- Holds the pilot's camera in the nose of a drone and lets its tilt be set by hand, from level to at least 35° up.
- Datum: middle of the tilt axis; y rearward, z up.
- Camera: 21 mm wide, body 20 x 20 mm round the axis. Each side has two M2 threads, 4 mm deep: one on the axis, one 6 mm behind it. M2 x 6 screws with 0.3 mm washers.
- Its lead leaves from the back, above the axis.
- Body plates: lower one at z = -10, from y = 13 rearward, so the camera's body swings down in front of it. Upper one at z = 15, from y = -10 rearward, with a notch 26 mm wide back to y = 10, where the lens swings up.
- Two hexagonal standoffs, 5.5 mm across flats, join the plates at x = ±20, y = 19. No other fixing is available.
- Knocks from branches; sun.
- 60 a year.

With only two standoffs to hold on to, the cage slips over them in 6.6 mm holes, and the plates clamp it. It needs no screws of its own. The standoffs are 25 mm long and stop the plates, so a cage of the same height would be loose and rock if it were printed only 0.1 mm short. It is therefore 0.2 mm taller, 25.2 mm, so that the standoffs' screws draw the plates onto the cage.

Two cheeks leave 0.1 mm beside the camera. They are thick for knocks, but pocketed to 3 mm where the screws pass, so an M2 x 6 screw still gets 2.6 mm of thread. The front screws are the pivot. The rear ones run in arc slots of 6 mm radius that allow 0 to 40°, and tightening all four locks the angle.

The rear wall ties the cheeks together and is open above the axis for the lead, 10 mm wide.

PETG is tough enough for knocks. The cage prints standing as fitted, and the side pockets have sloping roofs so that they need no support.

The part in build123d (millimetres):

```python
"""Camera cage. z = 0 stands on the bottom plate, and y = 0 is the pilot camera's pivot."""

from build123d import *

UP = (Align.CENTER, Align.CENTER, Align.MIN)
SIDES = (1, -1)
CLEAR = {2: 2.4, 3: 3.4, 4: 4.5}  # ISO 273 medium clearance holes
FOOT_H = 33
PLATE_T = 4
BODY_GAP = 25
FLOOR_Z = FOOT_H + PLATE_T  # upper face of the bottom plate
NOSE_POSTS = [(s * 20, -132) for s in SIDES]
PILOT_AT = (-151, 47)
PILOT_RANGE = (0, 40)
PILOT_W = 21
PILOT_LOCK = 6
CAGE_WALL, CAGE_H = 3, BODY_GAP + 0.2  # taller than the standoffs, so that the plates clamp it


def rounded(corners):
    """A face through corners (x, y) or (x, y, radius)."""
    with BuildSketch() as face:
        Polygon(*[c[:2] for c in corners], align=None)
        for x, y, radius in (c for c in corners if len(c) > 2):
            fillet(face.vertices().sort_by_distance((x, y, 0))[0], radius)
    return face.sketch


def about_y(half):
    """Corners of one side, and their mirror image across the y axis."""
    return half + [(-c[0], *c[1:]) for c in reversed(half)]


def arc_slot(radius, start, sweep, width):
    with BuildSketch() as slot:
        SlotArc(Edge.make_circle(radius, start_angle=start, end_angle=start + sweep), width)
    return slot.sketch


inner, back, pivot = PILOT_W / 2 + 0.1, NOSE_POSTS[0][1] - PILOT_AT[0], PILOT_AT[1] - FLOOR_Z
with BuildPart() as cage:
    with BuildSketch():
        add(rounded(about_y([(inner, back - 2), (inner, -9, 1), (inner + 5, -9, 2), (26, 6, 4), (26, back + 5, 4)])))
        with Locations(*[(x, back) for x, _ in NOSE_POSTS]):
            Circle(3.3, mode=Mode.SUBTRACT)
    extrude(amount=CAGE_H)
    with Locations((0, back, pivot)):
        Box(10, 14, CAGE_H, align=UP, mode=Mode.SUBTRACT)  # for the camera's lead
    for s in SIDES:
        with BuildSketch(Plane.YZ.offset(s * (inner + CAGE_WALL))):
            Polygon((-4, pivot - 7), (10, pivot - 7), (10, pivot + 5), (3, pivot + 12), (-4, pivot + 5), align=None)
        extrude(amount=s * 15, mode=Mode.SUBTRACT)
    with BuildSketch(Plane.YZ):
        with Locations((0, pivot)):
            Circle(CLEAR[2] / 2)
            add(arc_slot(PILOT_LOCK, -PILOT_RANGE[1], PILOT_RANGE[1] - PILOT_RANGE[0], CLEAR[2]))
    extrude(amount=inner + CAGE_WALL, both=True, mode=Mode.SUBTRACT)

result = cage.part
```
